Upper half of a removable battery case for a small quadcopter. Datum: the case's front face is y 0, its rim against the lower half z 0, the middle x 0.
- Lower half: 36.9 wide, 1 mm walls. The joint stays shut for life.
- The case slides forward into a bay 37.5 wide, with its roof at z 13.7.
- Three cells in a stack 34 wide and 23.6 thick, from y 10.2 to 106.2, top at z 10.2. They may swell by 8%, and must not shift: 168 g at 2.6 g. Double-sided tape holds them to each other and to the lower half, and a soft foam pad, 28 × 82, fills the room above.
- Tabs, 5 wide, leave forward at x ±9.5 to an upright board, 32 × 1, at y 5.6 to 6.6, top z 11.3.
- A socket, 15 × 6, centred on the rim, faces forward.
- The rear end completes the aircraft's tail: an arc through (0, 117) and (±11, 116.65). From the rim to z 1.2 it carries on the lower half's flat, leaning tail instead, from y 117.8 to 118.3.
- Must not feed a flame; cells up to 65 °C. 30,000 a year.

Lithium cells call for a case that does not feed a flame, hence flame-retardant PC-ABS. Injection moulding forms the bulkheads with the shell, and the material welds by ultrasound, which shuts the joint for good.

The outside top is at z 13.4, 0.3 mm under the bay's roof, and the front edges are bevelled so that the case finds its way in. A 1 mm wall puts the ceiling at z 12.4. That leaves 2.2 mm over the cells, 9% of the stack.

Ribbed bulkheads stand 0.2 mm off each end of the cells. They take the 4.3 N of a hard manoeuvre and keep it off the tabs, which pass through slots in the front one. The slots are 6 wide at the rim and, with the draft, 5.9 at the top cell's tabs; from 5 at the rim they would narrow to 4.9 there, too narrow for tabs 5 wide. The lower half's slots, drawn 5 wide, must be made 6 wide at the rim too before its mould is cut; its designer is asked to do so. Grooves hold the board.

A ridge 0.4 wide and 0.3 high runs round the rim and melts in the weld. Steps along the sides and tongues at both ends locate the lid first. The rear wall follows the tail's arc, but for its lowest 1.2 mm, which carry on the lower half's tail.

The model, in CadQuery:

```python
"""Battery lid. x: to the left, y: to the tail, z: up; its front face lies at y -44 and its rim at z 28.1."""

import math
import cadquery as cq

WALL = 1.2
RIB = 1.0
FINE_DRAFT = 0.6
PLAY = 0.15  # on each face of the board, in its grooves
TAIL_Y = 73
TAIL_PLAN = [(21.9, 71.6), (11, 72.65), (0, TAIL_Y)]
LEDGE_Z = 29.3
SEAM_Z = LEDGE_Z - WALL
HULL_TAIL = [(67.3, 13.3), (74.3, LEDGE_Z)]
PACK_X, PACK_Y, PACK_Z, PACK_WALL, PACK_NOSE = 18.45, -44, (13.7, 41.5), 1.0, 1.5
PACK_CEILING = PACK_Z[1] - PACK_WALL
CELL = (34, 96, 7.8)
CELL_Y = 14.2
BAY_TOP = 41.8
PACK_BOARD = (32, 24, 1.0)
PACK_BOARD_Y = -37.4
TAB_X = 9.5
TAB_SLOT = 6  # at the rim: the draft narrows it, and the tabs are 5 wide
WELD_LIP, WELD_RIDGE = (0.45, 0.5), (0.4, 0.3)  # the step that locates the halves, and the energy director: width, height
SOCKET = (15, 6)
PLUG_Z = SEAM_Z - SOCKET[1] / 2


def lean(height, angle):
    return height * math.tan(math.radians(angle))


def across(points, x0=-60, x1=60):
    """A side view (y, z) extruded along x."""
    return cq.Workplane("YZ", origin=(x0, 0, 0)).polyline(points).close().extrude(x1 - x0)


def along(points, y0, y1):
    """A front view (x, z) extruded along y."""
    return cq.Workplane("XZ", origin=(0, y0, 0)).polyline(points).close().extrude(y0 - y1)


def block(x0, x1, y0, y1, z0, z1, taper=0):
    """A block with its true size at z0, narrowing toward z1 by the draft angle taper."""
    wide, deep, high = x1 - x0, y1 - y0, z1 - z0
    base = cq.Workplane("XY", origin=((x0 + x1) / 2, (y0 + y1) / 2, z0)).rect(wide, deep)
    if not taper:
        return base.extrude(high)
    less = 2 * lean(high, taper)
    return base.workplane(offset=high).rect(wide - less, deep - less).loft(ruled=True)


def pair(shape):
    """The shape and its image on the other side."""
    return shape.union(shape.mirror("YZ"))


def pack_plan(inset=0.0, back=90):
    x, y, bevel = PACK_X - inset, PACK_Y + inset, PACK_NOSE - 0.6 * inset
    return [(-x + bevel, y), (x - bevel, y), (x, y + bevel), (x, back), (-x, back), (-x, y + bevel)]


def pack_side(inset=0.0):
    """The case seen from the side, with the bevel that leads it into the bay."""
    y, low, high, bevel = PACK_Y + inset, PACK_Z[0] + inset, PACK_Z[1] - inset, PACK_NOSE - 0.6 * inset
    return across([(y - 1, low), (90, low), (90, high), (y + bevel, high), (y - 1, high - bevel - 1)])


def pack(inset=0.0, back=90):
    plan = cq.Workplane("XY", origin=(0, 0, SEAM_Z)).polyline(pack_plan(inset, back)).close()
    return plan.extrude(50 - SEAM_Z, taper=FINE_DRAFT).intersect(pack_side(inset))


def socket_window():
    return block(-SOCKET[0] / 2 - 0.05, SOCKET[0] / 2 + 0.05, PACK_Y - 1, PACK_Y + 2, PLUG_Z - 0.05, PLUG_Z + SOCKET[1] + 0.05)


CELL_FRONT, CELL_END = CELL_Y - CELL[1] / 2, CELL_Y + CELL[1] / 2


def bulkheads(edge, root):
    """A ribbed wall at each end of the cells, the front one with slots for their tabs, and grooves for the board."""
    x, front, back, slot = PACK_X - 0.5, CELL_FRONT - 0.2, CELL_END + 0.2, (TAB_X - TAB_SLOT / 2, TAB_X + TAB_SLOT / 2)
    board, ahead = PACK_BOARD_Y + PLAY, PACK_BOARD_Y - PACK_BOARD[2] - PLAY
    middle = [(-slot[0], slot[0], front - RIB, front), (-x, x, back, back + RIB)]
    sides = [
        (slot[0] - RIB, slot[0], board, front),
        (slot[1], slot[1] + RIB, board, front),
        (slot[1], x, front - RIB, front),
        (PACK_BOARD[0] / 2 - 1, x, ahead - RIB, ahead),
        (10 - RIB, 10, back, TAIL_Y - 1.2),
    ]
    walls = [block(*plan, edge, root, -FINE_DRAFT) for plan in middle]
    return walls + [pair(block(*plan, edge, root, -FINE_DRAFT)) for plan in sides]


def weld_lips(more=0.0):
    wide, high = WELD_LIP
    return pair(block(PACK_X - PACK_WALL - more, PACK_X - PACK_WALL + wide + more, CELL_FRONT + 1 - more, CELL_END - 1 + more, SEAM_Z - 0.2, SEAM_Z + high + more))


def beyond_tail():
    """The room behind the upper part of the tail, which the battery's end carries on."""
    arc = cq.Edge.makeThreePointArc(*[cq.Vector(x, y, 0) for x, y in TAIL_PLAN])
    center, radius, foot, top = arc.arcCenter(), arc.radius(), SEAM_Z - 1, 50 + 1
    cone = cq.Solid.makeCone(
        radius + lean(BAY_TOP - foot, FINE_DRAFT),
        radius - lean(top - BAY_TOP, FINE_DRAFT),
        top - foot,
        cq.Vector(center.x, center.y, foot),
        cq.Vector(0, 0, 1),
    )
    return pair(block(0, 30, TAIL_Y - 10, 95, LEDGE_Z, 50).cut(cq.Workplane(obj=cone)))


def weld_ridges():
    """The energy director round the lid's rim, drawn into the tray's rim, with which it melts together."""
    (wide, high), x = WELD_RIDGE, PACK_X - (PACK_WALL - WELD_LIP[0]) / 2 + 0.03
    ridge = lambda at: [(at - wide / 2, SEAM_Z), (at, SEAM_Z - high), (at + wide / 2, SEAM_Z)]
    return [
        pair(along(ridge(x), PACK_Y + PACK_NOSE + 0.5, TAIL_Y - 1)),
        pair(across(ridge(PACK_Y + PACK_WALL / 2), SOCKET[0] / 2 + 0.5, PACK_X - PACK_NOSE - 0.5)),
        across(ridge(TAIL_Y - 0.1), -x + 0.5, x - 0.5),
    ]


lid = (
    pack()
    .cut(across([*HULL_TAIL, (95, LEDGE_Z), (95, HULL_TAIL[0][1])]))
    .cut(beyond_tail())
    .cut(pack(PACK_WALL, TAIL_Y - 1.9))
    .cut(socket_window())
    .cut(weld_lips(0.05))
)
for wall in bulkheads(SEAM_Z + 0.3, PACK_CEILING + 0.2):
    lid = lid.union(wall)

# tongues that locate it lengthwise in the tray
tongues = [
    block(9, 15, PACK_Y + PACK_WALL + 0.05, PACK_Y + 2 * PACK_WALL, SEAM_Z - 1.5, SEAM_Z + 1),
    block(9, 15, PACK_Y + 0.5, PACK_Y + 2 * PACK_WALL, SEAM_Z + 0.5, PACK_Z[1], -FINE_DRAFT).intersect(pack_side(PACK_WALL / 2)),
    block(2, 7, TAIL_Y - 2.8, TAIL_Y - 1.5, SEAM_Z - 1.5, PACK_CEILING + 0.2, -FINE_DRAFT),
]
for tongue in tongues:
    lid = lid.union(pair(tongue))

for ridge in weld_ridges():
    lid = lid.union(ridge)

result = lid
```
